The pod hangs from the wing through two of these ribs, so 80 a year.

Datum: the wing's leading edge, x aft, z up from the chord. The section is 750 mm long, 12.5 % thick and cambered 13 mm. The spar is a 60 × 80 mm box centred at x 270, z 13. Two foot blocks bolt flat against the rib, centred at x 94, z -18 and x 630, z 1, each with two M5 screws 26 mm apart on a line that rises 4° aft. A cross strip closes the bay at x 672.

Stringers run through just under both skins: 4 × 12 mm above, 3 × 8 mm below and at the rear. A loom passes at x 345, z 12.

At 3.8 g the pod pulls down with up to 2.2 kN at the front foot. Allow 0.75 kN at the rear one, for loads that lie further aft.

Two pulls far from the spar make the rib a double cantilever: 2.2 kN × 176 mm in front is 387 N m, and 0.75 kN × 360 mm behind is 270. It is a flat plate, so it is laser-cut from 3 mm 7075.

It is threaded on the spar through a close window, 60.16 × 80.16 mm, and bonded. The box's corners key it, so the moment doesn't rest on glue alone.

The rib fills the section to the skins, because depth is what carries bending. The 26 stringer notches take some back and leave about 73 mm beside the spar. At x 229 the moment is 297 N m over 2,690 mm³, or 110 MPa against a yield of 500. The weakest place is the window, where only strips of about 6 mm pass over and under the box. If they took the whole 387 N m, with no help from the glue, it would be 260 MPa over their 1,480 mm³, still about half the yield.

That leaves room for five lightening holes, 22 to 42 mm, on the camber line, where bending stress is low. The largest lies where the rib is deep. Four 5.1 mm holes take the foot blocks' screws, and a 22 mm hole the loom.

The model, in FreeCAD:

```python
"""Saddle rib. The pod hangs on it."""

import math
import FreeCAD as App
import Part
from FreeCAD import Vector

GLUE = 0.08
THIN_PLY = 4
LOOM_HOLE = 22
POD = App.Placement(Vector(0, 0, 549), App.Rotation(Vector(0, 1, 0), -1.5))
TANK_FRAME_XS = (1853, 2333)
BEARER_Y, BEARER_TOP, BEARER_SIZE = 156, 172, (52, 42, 70)  # ash blocks in the corners of side webs and tank frames
WING_BOLT_XS = [x + out * (THIN_PLY / 2 + GLUE + BEARER_SIZE[0] / 2) for x, out in zip(TANK_FRAME_XS, (-1, 1))]
WING = App.Placement(Vector(1725, 0, 840), App.Rotation(Vector(0, 1, 0), 2.5))
ROOT_CHORD, KINK_CHORD, THICKNESS, CAMBER = 750, 510, 0.125, 13
PANEL_LENGTH = 1864
HINGE_SHARE = 0.75  # this line of the wing is straight
HINGE_X = HINGE_SHARE * ROOT_CHORD
SPAR_X = 270
LOOM_X = 345
LOOM_Z = 12
CENTRE_BOX = (60, 80)
CENTRE_BOX_WALL = 1.8
CENTRE_BOX_Z = 13
DEEP_STRINGER = (4, 12)
LIGHT_STRINGER = (3, 8)
CENTRE_STRINGERS = {"Centre stringer": (DEEP_STRINGER, [(x, 1) for x in (39, 76, 114, 152, 190, 229, 311, 350, 390, 430, 470)]),
                    "Light centre stringer": (LIGHT_STRINGER, [*((x, 1) for x in (512, 556, 600)), *((x, -1) for x in (33, 70, 118, 155, 192, 229, 317, 363, 407, 451, 494, 530, 566, 602))])}
TRAILING_STRIP_XS = (674, 712)
TRAILING_STRIP = 3
FOOT_BLOCK = (40, 25, 18)
FOOT_BLOCK_SCREW_XS = (-13, 13)
FOOT_LENGTHS = (40, 22)
SADDLE_RIB = 3
SADDLE_RIB_START = 55
CENTRE_RIB_END = TRAILING_STRIP_XS[0] - TRAILING_STRIP / 2 - GLUE


def steps(a, b, count):
    return [a + (b - a) * k / count for k in range(count + 1)]


def between(a, b, t):
    return a + (b - a) * t


def normals(points):
    """Unit normals to the left of a line of points."""
    out = []
    for k, p in enumerate(points):
        a, b = points[max(k - 1, 0)], points[min(k + 1, len(points) - 1)]
        before, after = math.dist(a, p) or 1, math.dist(p, b) or 1
        du, dv = (p[0] - a[0]) / before + (b[0] - p[0]) / after, (p[1] - a[1]) / before + (b[1] - p[1]) / after
        out.append((-dv / math.hypot(du, dv), du / math.hypot(du, dv)))
    return out


def spline(points):
    curve = Part.BSplineCurve()
    curve.interpolate(Points=points, Parameters=[float(k) for k in range(len(points))])
    return curve.toShape()


def polygon(points):
    return Part.Face(Part.makePolygon([*points, points[0]]))


def disc(x, z, d):
    return Part.Face(Part.Wire(Part.makeCircle(d / 2, Vector(x, 0, z), Vector(0, 1, 0))))


def rounded_rectangle(x, z, width, height, r):
    arcs = []
    for k, (i, j) in enumerate(((1, 1), (-1, 1), (-1, -1), (1, -1))):
        centre = Vector(x + i * (width / 2 - r), 0, z + j * (height / 2 - r))
        angles = [math.radians(90 * k + a) for a in (0, 45, 90)]
        arcs.append(Part.Arc(*[centre + Vector(r * math.cos(a), 0, r * math.sin(a)) for a in angles]))
    edges = []
    for arc, following in zip(arcs, arcs[1:] + arcs[:1]):
        edges += [arc.toShape(), Part.LineSegment(arc.EndPoint, following.StartPoint).toShape()]
    return Part.Face(Part.Wire(edges))


def naca(f):
    """Half thickness of the four-digit section at the share f of its chord, for a thickness of 1."""
    return 5 * (0.2969 * math.sqrt(f) - 0.126 * f - 0.3516 * f ** 2 + 0.2843 * f ** 3 - 0.1036 * f ** 4)


def camber(f):
    return CAMBER * (1 - ((f - 0.4) / (0.4 if f < 0.4 else 0.6)) ** 2)


def wing_station(y):
    """Leading edge, chord and thickness at y along the outer panel; before it lies the straight centre wing."""
    chord = between(ROOT_CHORD, KINK_CHORD, max(y, 0) / PANEL_LENGTH)
    return HINGE_X - HINGE_SHARE * chord, chord, THICKNESS * chord


def wing_height(y, x, side):
    """z of the inside of the upper (1) or lower (-1) skin."""
    nose, chord, thick = wing_station(y)
    f = min(max((x - nose) / chord, 0), 1)
    return camber(f) + side * thick * naca(f)


def thickened(line, out, sweep):
    """A half section moved out by that much; its nose stays on the chord."""
    moved = [(p[0] + n[0] * out * math.hypot(1, sweep * n[0]), p[1] + n[1] * out) for p, n in zip(line, normals(line))]
    return [(line[0][0] - out * math.hypot(1, sweep), 0), *moved[1:-1], (line[-1][0], line[-1][1] + out / normals(line)[-1][1])]


def foil(y, side, out, end):
    """One side of the wing's section from the leading edge to end, as (x, distance from the chord)."""
    nose = wing_station(y)[0]
    xs = [between(nose, end, t * t * (2 - t) / 2 + t * t / 2) for t in steps(0, 1, 24)]
    sweep = (wing_station(y + 0.5)[0] - nose) / 0.5
    return thickened([(x, side * wing_height(y, x, side)) for x in xs], out, sweep)


def foot_block_places():
    """The middles of the blocks that the wing bolts go through, in the wing's frame: z along the bolt."""
    return [WING.inverse() * POD * App.Placement(Vector(x, BEARER_Y, BEARER_TOP + length + FOOT_BLOCK[2] / 2), App.Rotation())
            for x, length in zip(WING_BOLT_XS, FOOT_LENGTHS)]


def rib_face(y, end):
    upper, lower = ([Vector(x, 0, side * z) for x, z in foil(y, side, -GLUE, end)] for side in (1, -1))
    return Part.Face(Part.Wire([spline(upper[::-1]), spline(lower), Part.makeLine(lower[-1], upper[-1])]))


def stringer_notch(x, side, size):
    """Where a stringer of that width and depth crosses the rib, on the upper (1) or lower (-1) skin."""
    along = Vector(2, 0, wing_height(0, x + 1, side) - wing_height(0, x - 1, side)).normalize()
    out = Vector(-along.z, 0, along.x) * side
    seat = Vector(x, 0, wing_height(0, x, side)) - out * GLUE
    half, low = size[0] / 2 + GLUE, -size[1] - GLUE
    return polygon([seat + along * u + out * v for u, v in ((half, low), (-half, low), (-half, 20), (half, 20))])


def centre_notches():
    return [stringer_notch(x, side, size) for size, rows in CENTRE_STRINGERS.values() for x, side in rows]


def centre_rib_face(x0, x1):
    """It is threaded on the box, whose corners key it."""
    return rib_face(0, x1).cut([
        polygon([Vector(-10, 0, -100), Vector(x0, 0, -100), Vector(x0, 0, 100), Vector(-10, 0, 100)]),
        rounded_rectangle(SPAR_X, CENTRE_BOX_Z, CENTRE_BOX[0] + 2 * GLUE, CENTRE_BOX[1] + 2 * GLUE, 2 * CENTRE_BOX_WALL),
        disc(LOOM_X, LOOM_Z, LOOM_HOLE),
    ])


def foot_screw_places(at):
    """On the saddle rib's inner face."""
    return [at.multVec(Vector(x, -FOOT_BLOCK[1] / 2 - SADDLE_RIB, 0)) for x in FOOT_BLOCK_SCREW_XS]


rib = centre_rib_face(SADDLE_RIB_START, CENTRE_RIB_END)
rib = rib.cut(centre_notches())
holes = [disc(p.x, p.z, 5.1) for at in foot_block_places() for p in foot_screw_places(at)]
for x, d in ((138, 24), (182, 42), (402, 36), (452, 30), (502, 22)):
    holes.append(disc(x, camber(x / ROOT_CHORD), d))
rib = rib.cut(holes)

result = rib.translated(Vector(0, -SADDLE_RIB / 2, 0)).extrude(Vector(0, SADDLE_RIB, 0))
Part.show(result)
```
